- A quartz bubbler with 500 ml of corrosive source liquid stands on a stainless shelf in a gas cabinet. This part must catch all of it if the quartz breaks, and hold the bubbler in its place.
- Datum: the centre of the bubbler's foot, on the shelf. The foot is the housing of the bubbler's thermostat, 150 mm square, with upright sides to 150 mm; the quartz stands inside it.
- The shelf is flat and free to 135 mm in front of the datum and 120 mm behind it.
- The bubbler is lifted out upward and forward for refilling; this part must free it without tools.
- A bought M6 thumb screw, 50 mm long under its head, may be used from the front.
- Loads are only those of a hand that tightens the screw.
- Three in each machine, 36 a year.

The liquid must find room beside the bubbler, below any hole in the wall. A closed frame of 200 × 200 × 3 mm box section gives this with one saw cut and no corner joints. It is 316L, because the liquid is corrosive, and is welded to the shelf all round so that nothing seeps under it.

The bubbler stands against the rear wall, which leaves 44 mm in front and 22 mm at each side. The thumb screw goes through the front wall and presses it back. Its 50 mm spans the 44 mm gap and the 3 mm wall, with 3 mm left outside.

The M6 thread lies 42 mm up, so liquid can stand 39 mm deep before it reaches the hole. That holds (194² − 150²) × 39 mm³ = 0.59 l, against 0.5 l in the bubbler. The height of 50 mm leaves 5 mm of metal above the thread and is still low enough to lift the bubbler over.

The part in build123d (millimetres):

```python
"""Bubbler kerb."""

from collections import namedtuple
from functools import cache
from build123d import *

CUT = Mode.SUBTRACT
RIGHT, BACK, UP = Vector(1, 0, 0), Vector(0, 1, 0), Vector(0, 0, 1)
FRONT = -BACK
Screws = namedtuple("Screws", "piece d length places")


def facing(point, way, across=None):
    """A place whose z points the given way; on an upright face its y points up."""
    across = across or (RIGHT if abs(way.Z) > 0.5 else UP.cross(way))
    return Location(Plane(point, x_dir=across, z_dir=way))


KERB_W = 200
KERB_H = 50
KERB_WALL = 3
BUBBLER_SCREW = Screws("Bubbler screw", 6, 50, [facing((0, -KERB_W / 2 - 3, KERB_H - 8), FRONT)])


def slab(w, h, z, spots=((0, 0),), mode=Mode.ADD, corner=0):
    """Rectangles about the spots, over the range z."""
    if corner:
        with BuildSketch(Plane.XY.offset(min(z))) as outline:
            with Locations(*spots):
                RectangleRounded(w, h, corner)
        extrude(outline.sketch, abs(z[1] - z[0]), dir=UP, mode=mode)
    else:
        with Locations(*[(u, v, sum(z) / 2) for u, v in spots]):
            Box(w, h, abs(z[1] - z[0]), mode=mode)


def drill(places, d, depth):
    with Locations(*[at * Pos(0, 0, -depth / 2) for at in places]):
        Cylinder(d / 2, depth, mode=CUT)


def tap(row):
    drill(row.places, row.d, row.length + row.d / 2)


@cache
def make_bubbler_kerb():
    """Seal-welded to the shelf, it holds 0.59 l round the bubbler, below the screw that clamps this against its rear wall.
    The origin is the middle of the kerb, on the shelf, 22 mm in front of the middle of the bubbler's foot."""
    with BuildPart() as part:
        slab(KERB_W, KERB_W, (0, KERB_H), corner=2 * KERB_WALL)
        slab(KERB_W - 2 * KERB_WALL, KERB_W - 2 * KERB_WALL, (0, KERB_H), mode=CUT, corner=KERB_WALL)
        tap(BUBBLER_SCREW)
    return part.part


result = make_bubbler_kerb()
```
